Electrical insulation is needed between the copper and the steel in each slot of a motor stator run from a 230 V drive.

- Slot: 60 mm long, between two teeth 30° apart, each 11 mm wide with parallel flanks; measured along each tooth, the flanks run from 38.5 to 52.5 mm from the motor axis
- Slot floor: two flats that meet 54.35 mm from the axis, corners R0.75
- Wire: 1.3 mm enamelled, pulled tight against the flanks, from 40.3 to 51.7 mm from the axis
- At each end of the steel lies a plastic insulator 2.5 mm thick with the same slot outline
- The mouth must stay open for the winding needle, and slot width is scarce
- It goes in from the end, before winding
- Winding temperature up to 130 °C
- 240,000 a year

The liner is one strip of PET film, cut flat on a steel-rule die and folded hot to the slot's shape. PET suits the 130 °C limit. At 0.25 mm thick it takes only 0.5 mm of the slot's width, counting both flanks.

It follows both flanks and the two flats of the floor, and leaves the mouth open. Its edges start 38.6 mm from the axis, while the wire starts at 40.3 mm, so 1.7 mm of film stands between the wire and bare steel at the mouth.

Its length is 63 mm, 1.5 mm more than the steel at each end. These ends sit inside the 2.5 mm insulators, so no gap opens at the stack's edge. The outer corners share the slot's 0.75 mm radius, so the film lies flat against the steel and does not bulge into the copper's room.

The part in FreeCAD (millimetres):

```python
"""Slot liner."""

import math

import FreeCAD as App
import Part
from FreeCAD import Vector


def polar(radius, angle):
    return radius * math.cos(math.radians(angle)), radius * math.sin(math.radians(angle))


def turned(point, angle):
    c, s = polar(1, angle)
    return point[0] * c - point[1] * s, point[0] * s + point[1] * c


SHEET_T = 0.5
SHEETS = 120
STACK_L = SHEET_T * SHEETS
TEETH = 12
TOOTH_W = 11
TOOTH_ROOT = 52.5
SLOT_R = 0.75
LINER_T, LINER_OVER, LINER_FROM = 0.25, 1.5, 38.6  # stands 1.5 beyond the steel at each end, and 1.7 beyond the wire at the slot's mouth


def rounded_outline(corners):
    """A face through (x, y, radius) corners."""
    points = [Vector(x, y, 0) for x, y, r in corners]
    starts, ends, arcs = [], [], []
    for i, p in enumerate(points):
        r = corners[i][2]
        if r == 0:
            starts.append(p)
            ends.append(p)
            arcs.append(None)
            continue
        to_last = (points[i - 1] - p).normalize()
        to_next = (points[(i + 1) % len(points)] - p).normalize()
        half = to_last.getAngle(to_next) / 2
        setback = r / math.tan(half)
        start = p + to_last * setback
        end = p + to_next * setback
        middle = p + (to_last + to_next).normalize() * (r / math.sin(half) - r)
        starts.append(start)
        ends.append(end)
        arcs.append(Part.Arc(start, middle, end).toShape())

    edges = []
    for i, arc in enumerate(arcs):
        if arc is not None:
            edges.append(arc)
        edges.append(Part.LineSegment(ends[i], starts[(i + 1) % len(starts)]).toShape())
    return Part.Face(Part.Wire(edges))


LINER_L = STACK_L + 2 * LINER_OVER


def liner_corners(inset):
    """The liner's line in the slot along x, so far off the steel."""
    half = 180 / TEETH
    side = [(*turned((LINER_FROM, TOOTH_W / 2 + inset), -half), 0), (*turned((TOOTH_ROOT - inset, TOOTH_W / 2 + inset), -half), SLOT_R - inset)]
    return [*side, ((TOOTH_ROOT - inset) / math.cos(math.radians(half)), 0, SLOT_R - inset), *[(x, -y, r) for x, y, r in side[::-1]]]


liner = rounded_outline(liner_corners(0) + liner_corners(LINER_T)[::-1]).extrude(Vector(0, 0, LINER_L))

result = liner
Part.show(result)
```
